The stator core of our ten-pole motor is a star of twelve wound teeth inside a ring that closes the magnetic path. Please design one sheet of that ring. A motor takes 110 sheets in a stack of 38.5 mm, so we need 2.2 million a year.

From the motor's axis: the teeth are 2.8 mm wide, 30° apart, and end at a radius of 16.5 mm. Between them the bobbins' flat outer faces lie at 15.9 mm, square to each tooth. The housing's bore is 36.00 mm, in aluminium with a wall of only 1.25 mm at two places.

The stack is slid along the axis over the wound star while warm, and is later shrunk into the warmed housing over retaining compound, and potted there in resin. Each tooth's flux splits in two in the ring, at up to 417 Hz. The winding reaches 100 °C.

At 417 Hz eddy currents call for thin sheet, so this is 0.35 mm silicon steel, stamped in a progressive die from strip with bonding varnish.

Half of a tooth's flux passes each way, so the ring needs at least half of 2.8 mm. It has about 1.45 mm at its thinnest. The inside has twelve flats at 16.0 mm, 0.1 mm off the bobbins, each with a notch for its tooth.

Only the notch floors grip: they lie at 16.495 mm, so the ring is 0.01 mm tight across the tips, where an air gap would cost flux. The flanks have 0.15 mm of play, so that small errors in the teeth's spacing don't jam the stack.

The outside is ground to 36.02 mm. That 0.02 mm of interference holds the core when cold, without overloading the thin housing wall. By 100 °C the aluminium bore grows about 0.03 mm more than the steel, so the fit lets go near 70 °C; from there the retaining compound and the resin hold the core. Inner corners have 0.2 mm radii for the punch.

The part in FreeCAD (millimetres):

```python
"""Yoke lamination."""

import math
import FreeCAD as App
import Part
from FreeCAD import Vector

STATOR_BORE = 36
SLOTS = 12
SHEET_T = 0.35
YOKE_D = STATOR_BORE + 0.02  # 95 MPa in the housing's thin wall, 160 at -20 C; retaining compound and the resin hold it when hot
TOOTH_W, TOOTH_PRESS, FLANK_PLAY = 2.8, 0.01, 0.15  # only the tips are tight: 170 MPa in the star's thin links between its teeth
YOKE_FLAT = 16
TOOTH_TIP = 16.5
SHEET_CORNER_R = 0.2
SLOT_SLOPE = math.tan(math.pi / SLOTS)


def polar(radius, angle):
    return radius * math.cos(math.radians(angle)), radius * math.sin(math.radians(angle))


def yoke_corners():
    """The inside of the yoke ring: a flat for each bobbin, with a notch for its tooth."""
    floor, flank = TOOTH_TIP - TOOTH_PRESS / 2, TOOTH_W / 2 + FLANK_PLAY
    side = [(YOKE_FLAT, -flank), (floor, -flank), (floor, flank), (YOKE_FLAT, flank), (YOKE_FLAT, YOKE_FLAT * SLOT_SLOPE)]
    return [corner for k in range(SLOTS) for corner in turned([(x, y, SHEET_CORNER_R) for x, y in side], k * 360 / SLOTS)]


def turned(corners, angle):
    cos, sin = polar(1, angle)
    return [(x * cos - y * sin, x * sin + y * cos, *rest) for x, y, *rest in corners]


def rounded_outline(corners):
    points = [Vector(x, y, 0) for x, y, r in corners]
    arcs = []
    for i, corner in enumerate(points):
        r = corners[i][2]
        before = (points[i - 1] - corner).normalize()
        after = (points[(i + 1) % len(points)] - corner).normalize()
        half = before.getAngle(after) / 2
        trim = r / math.tan(half)
        middle = (before + after).normalize() * (r / math.sin(half) - r)
        arcs.append((corner + before * trim, corner + middle, corner + after * trim))
    edges = []
    for i, (start, middle, end) in enumerate(arcs):
        edges.append(Part.LineSegment(arcs[i - 1][2], start).toShape())
        edges.append(Part.Arc(start, middle, end).toShape())
    return Part.Face(Part.Wire(edges))


sheet = Part.makeCylinder(YOKE_D / 2, SHEET_T)
sheet = sheet.cut(rounded_outline(yoke_corners()).extrude(Vector(0, 0, SHEET_T)))

result = sheet
Part.show(result)
```
